Design the sole of a toy robot's left foot. It is the lid under an AA cell, and it makes the foot roll forward but grip when pushed back, on any floor with a friction of 0.5 or more.

Datum: the middle of the foot's lower rim. The rim is a rounded oval, 31 by 72 mm, with a 1.7 wall. At toe and heel the foot has a window 5.6 wide, with its sill 5.5 up; the wall's inner face is there 33.4 from the middle. The cell lies directly above the rim plane.

The wheel has a 12 mm rubber tyre, is 2.6 wide and has a 2 mm axle 5.0 long. It sits 17.5 forward and 9.4 inboard, with its axle 2.8 up. A rubber pad, 8 by 1.5, goes 20.5 back and 6.1 inboard. The floor is 3.2 below the rim. A child opens the sole by hand. Weight on it: 1.8 N. 100,000 a year.

The sole is a 2.2 mm ABS plate, so tyre and pad stand 1 mm below it; the pad sits in a recess 0.5 deep. A lip inside the rim keeps it from sliding.

A latch at each end hooks over the window's sill and laps it by 0.9 mm. It is 0.97 thick at its root, and rising from the plate's top it would strain by about 4.2 %. A well round its root lengthens it from 5.6 to 6.7 mm, and the strain falls to 2.9 %, which ABS should stand at occasional cell changes.

The axle snaps from below through a 1.7 mm neck into seats that are 0.6 longer than it needs. When the foot is pushed back, the wheel shifts 0.3 mm forward and its tyre wedges under a sloping brake. The brake's face stands at 45° to the floor, so the tyre locks from a friction of tan 22.5° = 0.41.

Everything is one moulding; windows in the plate let the mould form the latches' barbs. The axle's seats lie across the mould's pull, so they need a side core, which draws out inboard over the lip.

CAD program (CadQuery, mm):

```python
"""Left sole. The origin is on the ankle's axis, 10.4 above the brief's datum and 0.5 behind it; -y is forward and z is up.
The right sole is drawn, with inboard at +x, and then mirrored."""

import math
import cadquery as cq

SHELL = 1.7
DRAFT = 1.0
RIB_DRAFT = 0.6
GAP = 0.3  # the pad's recess is so much wider than the pad
RUN = 0.2


def polar(radius, angle, about=(0, 0)):
    """A place in side view, so many degrees forward from straight up."""
    return about[0] - radius * math.sin(math.radians(angle)), about[1] + radius * math.cos(math.radians(angle))


SOLE_Z = -12.6
SOLE_T = 2.2
FOOT_Y = -0.5
FOOT_W = 31
FOOT_L = 72
FOOT_FULLNESS = 2.8
RIM_Z = SOLE_Z + SOLE_T
LATCH_W, LATCH_Y, LATCH_T, LATCH_H, LEDGE_Z, BARB = 5, 32.2, 0.9, 6, RIM_Z + 5.5, 1.2
LIP_H, LIP_PLAY = 1.2, 0.15  # the sole's lip goes round inside the foot, and is open only at the latches
TREAD = 1  # tyre and pad stand so far below the sole
TYRE_BORE = 9
TYRE_CORD = 1.5
WHEEL_W = 2.6
AXLE_D = 2
CHEEK_X = 2.6
TYRE_R = TYRE_BORE / 2 + TYRE_CORD
WHEEL_AT = (9.4, FOOT_Y - 17.5, SOLE_Z + TYRE_R - TREAD)
BRAKE_ANGLE, BRAKE_TRAVEL, SEAT_TRAVEL = 45, 0.3, 0.6  # the tyre locks under its brake from a friction of 0.41
BRAKE_FACE = [polar(along, BRAKE_ANGLE + 90, polar(TYRE_R, BRAKE_ANGLE, (WHEEL_AT[1] - BRAKE_TRAVEL, WHEEL_AT[2]))) for along in (2.6, -1)]
PAD_AT, PAD_D, PAD_H = (6.1, FOOT_Y + 20.5), 8, 1.5


def level(height):
    return cq.Workplane("XY", origin=(0, 0, height))


def oblong(x0, x1, y0, y1, height):
    return level(height).moveTo((x0 + x1) / 2, (y0 + y1) / 2).rect(x1 - x0, y1 - y0)


def oval(width, length, fullness=2.0, y=0.0, count=20):
    """Points round an oval; fullness 2 is an ellipse, 3 is nearer a rounded box."""
    def bulge(v):
        return math.copysign(abs(v) ** (2 / fullness), v)
    return [(width / 2 * bulge(round(math.sin(a), 9)), y + length / 2 * bulge(round(math.cos(a), 9))) for a in (2 * math.pi * k / count for k in range(count))]


def inset(points, by):
    """The points of a closed outline, moved inward."""
    around = list(zip(points[-1:] + points[:-1], points, points[1:] + points[:1]))
    sense = math.copysign(1, sum(p[0] * q[1] - q[0] * p[1] for _, p, q in around))
    ways = [((cq.Vector(*p) - cq.Vector(*o)).normalized() + (cq.Vector(*q) - cq.Vector(*p)).normalized()).normalized() for o, p, q in around]
    return [(p[0] - sense * by * way.y, p[1] + sense * by * way.x) for p, way in zip(points, ways)]


def curve(points, height, spaced_as=None):
    """A smooth closed curve through the points."""
    guide = spaced_as or points
    knots = [0.0]
    for p, q in zip(guide, guide[1:] + guide[:1]):
        knots.append(knots[-1] + math.dist(p, q))
    return level(height).spline(points, periodic=True, parameters=knots, makeWire=True)


def facing_left(x):
    """The plane along the robot at x, with y and z as its coordinates."""
    return cq.Workplane("YZ", origin=(x, 0, 0))


FOOT_RIM = oval(FOOT_W, FOOT_L, FOOT_FULLNESS, FOOT_Y, 28)


def barb_window(way):
    """The mould forms a latch's barb through this window in the sole."""
    face = FOOT_Y + way * (LATCH_Y + LATCH_T)
    return cq.Workplane(obj=cq.Solid.makeLoft([
        oblong(-LATCH_W / 2 - wider, LATCH_W / 2 + wider, *sorted((face - way * deeper, face + way * (BARB + wider))), z).val()
        for z, wider, deeper in ((SOLE_Z, 0.5, 0.15), (LEDGE_Z + 0.1, 0.05, 0))]))


def axle_seat(x):
    """The long hole in which the wheel's axle shifts."""
    _, y, z = WHEEL_AT
    width = AXLE_D + RUN
    return facing_left(x).moveTo(y - SEAT_TRAVEL / 2, z).slot2D(SEAT_TRAVEL + width, width)


def make_right_sole():
    """Clips into the foot at toe and heel, where a window lets a finger press each latch, and carries the wheel at its inner front."""
    x, y, z = WHEEL_AT
    part = curve(FOOT_RIM, RIM_Z).extrude(-SOLE_T)

    # the lip runs on round toe and heel, so that the sole cannot slide off its latches
    lip = (
        curve(inset(FOOT_RIM, SHELL + LIP_PLAY), RIM_Z, FOOT_RIM).extrude(LIP_H)
        .cut(curve(inset(FOOT_RIM, SHELL + LIP_PLAY + 1), RIM_Z, FOOT_RIM).extrude(LIP_H))
        .cut(oblong(-LATCH_W / 2 - 1, LATCH_W / 2 + 1, -50, 50, RIM_Z).extrude(LIP_H))
    )
    part = part.union(lip)
    part = part.cut(level(SOLE_Z).moveTo(*PAD_AT).circle((PAD_D + GAP) / 2).extrude(PAD_H - TREAD))

    for way in (-1, 1):
        root, face = FOOT_Y + way * LATCH_Y, FOOT_Y + way * (LATCH_Y + LATCH_T)
        # a well frees the latch's root, so that it bends over a greater length
        well = oblong(-LATCH_W / 2 - 1, LATCH_W / 2 + 1, *sorted((root - way * 1.2, face)), RIM_Z).extrude(-SOLE_T / 2)
        latch = (
            facing_left(-LATCH_W / 2)
            .polyline([
                (root - way * 0.2, RIM_Z - SOLE_T / 2), (face, RIM_Z - SOLE_T / 2),
                (face, LEDGE_Z + 0.1), (face + way * BARB, LEDGE_Z + 0.1), (face + way * BARB, LEDGE_Z + 0.8),
                (root + way * 0.7, LEDGE_Z + LATCH_H), (root, LEDGE_Z + LATCH_H),
            ])
            .close()
            .extrude(LATCH_W)
        )
        part = part.cut(well).union(latch).cut(barb_window(way))

    # cheeks into which the wheel's axle snaps from below
    part = part.union(oblong(x - CHEEK_X, x + CHEEK_X, y - 3.5, y + 3, RIM_Z).extrude(z + 2.1 - RIM_Z, taper=DRAFT))
    wheel_well = cq.Workplane(obj=cq.Solid.makeLoft([
        oblong(x - WHEEL_W / 2 - 0.15 - wider, x + WHEEL_W / 2 + 0.15 + wider, y - TYRE_R - 0.4 - wider, y + TYRE_R + wider, SOLE_Z + up).val()
        for up, wider in ((0, 0), (8, 8 * math.tan(math.radians(RIB_DRAFT))))]))
    snap = (
        facing_left(x - CHEEK_X)
        .polyline([(y - 0.85, z), (y + 0.85, z), (y + 0.85, z - 1), (y + 1.3, SOLE_Z), (y - 1.3, SOLE_Z), (y - 0.85, z - 1)])
        .close()
        .extrude(2 * CHEEK_X)
    )
    part = part.cut(wheel_well).cut(snap).cut(axle_seat(x - CHEEK_X).extrude(2 * CHEEK_X))

    # pushed backward, the wheel rolls 0.3 forward in its seats and wedges under this brake
    (low, high), post = BRAKE_FACE, y - TYRE_R - 0.5
    brake = (
        facing_left(x - WHEEL_W / 2)
        .polyline([(post - 1.8, RIM_Z), (post, RIM_Z), low, high, polar(1.2, BRAKE_ANGLE, high), polar(1.7, BRAKE_ANGLE + 25, low)])
        .close()
        .extrude(WHEEL_W)
        .intersect(oblong(x - WHEEL_W / 2, x + WHEEL_W / 2, y - 10, y, RIM_Z).extrude(10, taper=DRAFT))
    )
    return part.union(brake)


result = make_right_sole().mirror("YZ")
```
